A pair of these verticals, 6,000 a year, carries 19-inch equipment indoors; each takes 750 N centred 150 mm behind its front mounting face, and the shop's brakes fold 1,250 mm at most. Top and bottom channels, outer faces 1,560 mm apart and 90.8 mm wide inside, have 1.5 and 2 mm floors with notches 53 wide ending 2.2 mm in, lips 55 mm high starting 44.5 mm in, and M8 holes 14 and 33 mm from the rack's side, 14 and 40 mm from each end; a foot bolts to the side face with M8 screws 38 mm up, 31 mm either side of the middle. Front and rear need 32 centred units of 44.45 mm, with 9.5 mm square holes at 6.35, 22.225 and 38.1 mm, 67.45 mm in, for cage nuts gripping 1.7 to 2.7 mm; panels reach within 58.7 mm of the side, and nothing may pass 75 mm.

At 1,560 mm the piece is too long for the brake, so it is roll formed from punched S235 coil, then powder coated. Cage nuts set the 2 mm thickness: 2.16 with its coat.

The section is a symmetrical channel, 90 mm deep. Its walls step in 14 mm at 48 mm from the side, which leaves 10.7 mm beside a panel, and end in two rails whose edges lie 74.25 mm in. Each rail has 96 holes, punched 9.6 mm to allow for coat. The load lies 119 mm behind the middle: 89 N m, about 13 MPa at the holed ends.

Rails and steps stop 55.3 mm from each end, 0.3 mm clear of the channels' lips. The web ends in a 50 mm tenon that enters the notch, between shoulders that seat on the floor. Ten 10.5 mm holes take the pilots of M8 weld nuts, because a spanner can't reach into the closed corners.

The model, in FreeCAD:

```python
"""Upright. A channel whose walls step in and end in the two rails; the web's outside lies on x = 0."""

import math

import FreeCAD as App
import Part
from FreeCAD import Vector

UNITS = 32
UNIT = 44.45
UNIT_HOLES = (6.35, 22.225, 38.1)
SQUARE = 9.6  # 9.5 within 0.1, once coated
COLUMNS = 465.1
OPENING = 451.5  # 450 at least, with the coat, the scatter of the bends and both uprights against their stops
WIDTH = 600
HEIGHT = 1560
CORNER_SCREWS = ((14, 14), (33, 40))  # in from the frame's side, and from its top or bottom; the outer one's nut clears the bend
NUT_HOLE = 10.5  # takes the pilot of a DIN 929 M8 weld nut
NOTCH_R = 1  # root of a notch, which runs at least this far past the bend that it takes away
POST_T = 2
POST_DEPTH = 90
POST_FACE = 48
RAIL_SETBACK = 14
RAIL_GAP = 0.3  # between a step's end and the crossmember's lip, which stops it if the corner is forced
TENON = 50  # at each end of the web; its shoulders seat on the crossmember's floor
TOP_T, BOTTOM_T = 1.5, 2  # the bottom one takes the feet's twist
CROSS_HEIGHT = 55
SIDE_SCREW_Y, SIDE_SCREW_Z = 31, 38  # either side of the middle, and up from the lower end; their nuts clear the upright's bends
ENDS = {"bottom": (BOTTOM_T, 0, 1), "top": (TOP_T, HEIGHT, -1)}  # t, level, way
POST_END = 2 * BOTTOM_T  # an upright's walls stop short of the crossmembers' bends
POST_SEAT = POST_DEPTH - 4 * POST_T - 2 * NOTCH_R  # width of the web over its shoulders
POST_WIDTH = (WIDTH - OPENING) / 2
POST_TAB = POST_FACE - 2 * POST_T - NOTCH_R  # width of a wall inside a crossmember
RAIL_START = CROSS_HEIGHT + RAIL_GAP
SQUARE_IN = (WIDTH - COLUMNS) / 2
SQUARES_Z = [(HEIGHT - UNITS * UNIT) / 2 + n * UNIT + hole for n in range(UNITS) for hole in UNIT_HOLES]
POST_WALL_HOLES = [(x, level + way * z) for x, z in CORNER_SCREWS for _, level, way in ENDS.values()]
POST_WEB_HOLES = [(y, SIDE_SCREW_Z) for y in (-SIDE_SCREW_Y, SIDE_SCREW_Y)]
X_AXIS, Y_AXIS = Vector(1, 0, 0), Vector(0, 1, 0)


def mirrored(points):
    """The same points on the other side of the XZ plane."""
    return [(x, -y) for x, y in points]


def edges_at(shape, corners):
    """The upright edges at these corners and at their mirror images."""
    return [
        e
        for e in shape.Edges
        if any(math.hypot(e.CenterOfMass.x - x, abs(e.CenterOfMass.y) - y) < 0.01 for x, y in corners)
    ]


def rounded(box, axis):
    """The box with its edges along the axis rounded to a notch's root."""
    return box.makeFillet(NOTCH_R, [e for e in box.Edges if abs(e.Curve.Direction.dot(axis)) > 0.99])


wall = POST_DEPTH / 2
rail = wall - RAIL_SETBACK
outside = [(-POST_WIDTH, rail), (-POST_FACE, rail), (-POST_FACE, wall), (0, wall)]
inside = [
    (-POST_WIDTH, rail - POST_T),
    (POST_T - POST_FACE, rail - POST_T),
    (POST_T - POST_FACE, wall - POST_T),
    (-POST_T, wall - POST_T),
]
profile = outside + mirrored(outside[::-1]) + mirrored(inside) + inside[::-1]
outline = Part.makePolygon([Vector(x, y, 0) for x, y in profile + profile[:1]])
upright = Part.Face(outline).extrude(Vector(0, 0, HEIGHT))
upright = upright.makeFillet(POST_T, edges_at(upright, [outside[1], inside[2], inside[3]]))
upright = upright.makeFillet(2 * POST_T, edges_at(upright, [inside[1], outside[2], outside[3]]))

notches = [  # room for the crossmembers
    rounded(
        Part.makeBox(
            POST_WIDTH,
            2 * POST_DEPTH,
            2 * RAIL_START,
            Vector(-POST_TAB - POST_WIDTH, -POST_DEPTH, level - RAIL_START),
        ),
        Y_AXIS,
    )
    for _, level, _ in ENDS.values()
]
squares = [
    Part.makeBox(SQUARE, 2 * POST_DEPTH, SQUARE, Vector(-SQUARE_IN - SQUARE / 2, -POST_DEPTH, z - SQUARE / 2))
    for z in SQUARES_Z
]
wall_holes = [
    Part.makeCylinder(NUT_HOLE / 2, 2 * POST_DEPTH, Vector(-x, -POST_DEPTH, z), Y_AXIS)
    for x, z in POST_WALL_HOLES
]
upright = upright.cut(notches).cut(squares).cut(wall_holes)

for t, level, _ in ENDS.values():  # shoulders and tenon
    for width, back in ((POST_SEAT, POST_END), (TENON, t)):
        for y in (-width / 2 - POST_DEPTH, width / 2):
            box = Part.makeBox(POST_TAB, POST_DEPTH, 2 * back, Vector(-POST_TAB, y, level - back))
            upright = upright.cut(rounded(box, X_AXIS))
web_holes = [
    Part.makeCylinder(NUT_HOLE / 2, POST_TAB, Vector(-POST_TAB, y, z), X_AXIS)
    for y, z in POST_WEB_HOLES
]
upright = upright.cut(web_holes)

result = upright.removeSplitter()
Part.show(result)
```
